- Wanted: the right-hand skin of a floor-standing outdoor charger, IP54. Datum: the wall's upright centre line; heights from the ground.
- Room: 730 mm wide between the corner posts' 45° faces, from the floor at 103 mm to the ceiling at 1875 mm. Each post has a leg behind the wall from 325 mm outward.
- Steel decks meet its inside at 440 and 1112 mm, cross rails at 173, 418, 1170 and 1752 mm.
- Two cable pockets sit behind it, 100 mm to each side, 96 mm wide inside. Their sloping floors meet the wall at 1495 mm, their roofs at 1695 mm. A hand must reach the gland in each.
- A standard 22 mm emergency stop sits 290 mm toward the front at 1300 mm. Its contact block is 30 mm wide.
- Two lifting pads, 50 mm wide, join its top edge 240 mm to each side. Each pulls up to 3.4 kN, if two of four slings carry 700 kg.
- 500 a year; we have laser, press brake and welding.

A bolted panel would need its own seal all round, so this wall is welded in: a flat sheet of 2 mm galvanised steel, laser cut. The price is that a damaged wall can't be unbolted.

- **No folds:** decks and cross rails back the sheet at six heights, and the posts' legs back its upright edges and give a lap for the welds.
- **Pocket windows:** 96 x 174 mm, as wide as the pockets. The lower edge lies at 1495 mm, level with the pocket's floor, so rain runs out over it instead of standing behind a lip. Between the two windows 104 mm of sheet remains.
- **Stop button:** a 22.4 mm hole. The contact block stays 20 mm clear of the post's leg.
- **Lifting:** 3,434 N on 50 x 2 mm of sheet is 34 MPa of direct tension under a pad.

The wall is powder coated with the body after welding.

The part in OpenSCAD (millimetres):

```openscad
// Right wall.

$fn = 96;

WIDTH = 910;  // square body with cut corners
CUT = 90;
HALF = WIDTH / 2;
FLAT = HALF - CUT;  // half the width of a wall
SHEET = 2;
STOUT = 3;
PLINTH_H = 100;
BODY_TOP = 1878;
WALL_Z0 = PLINTH_H + STOUT;
WALL_Z1 = BODY_TOP - STOUT;
POCKET_Y = 100;
POCKET_W = 96;
POCKET_Z0 = 1495;
POCKET_Z1 = 1669;
STOP_Y = -290;
STOP_Z = 1300;

hole = [STOP_Y, STOP_Z];
d = 22.4;
eps = 0.01;

module rounded(w, h, r) {
    offset(r) offset(delta = -r) square([w, h], center = true);
}

// Rectangular openings square to the plane.
module windows(spots, w, h, r = 2) {
    for (spot = spots) translate(spot) rounded(w, h, r);
}

translate([0, 0, -SHEET])
difference() {
    translate([-FLAT, WALL_Z0, 0])
        cube([2 * FLAT, WALL_Z1 - WALL_Z0, SHEET]);

    translate([0, 0, -eps])
        linear_extrude(SHEET + 2 * eps) {
            windows([for (s = [-1, 1]) [s * POCKET_Y, (POCKET_Z0 + POCKET_Z1) / 2]],
                    POCKET_W, POCKET_Z1 - POCKET_Z0);
            translate(hole) circle(d = d);
        }
}
```
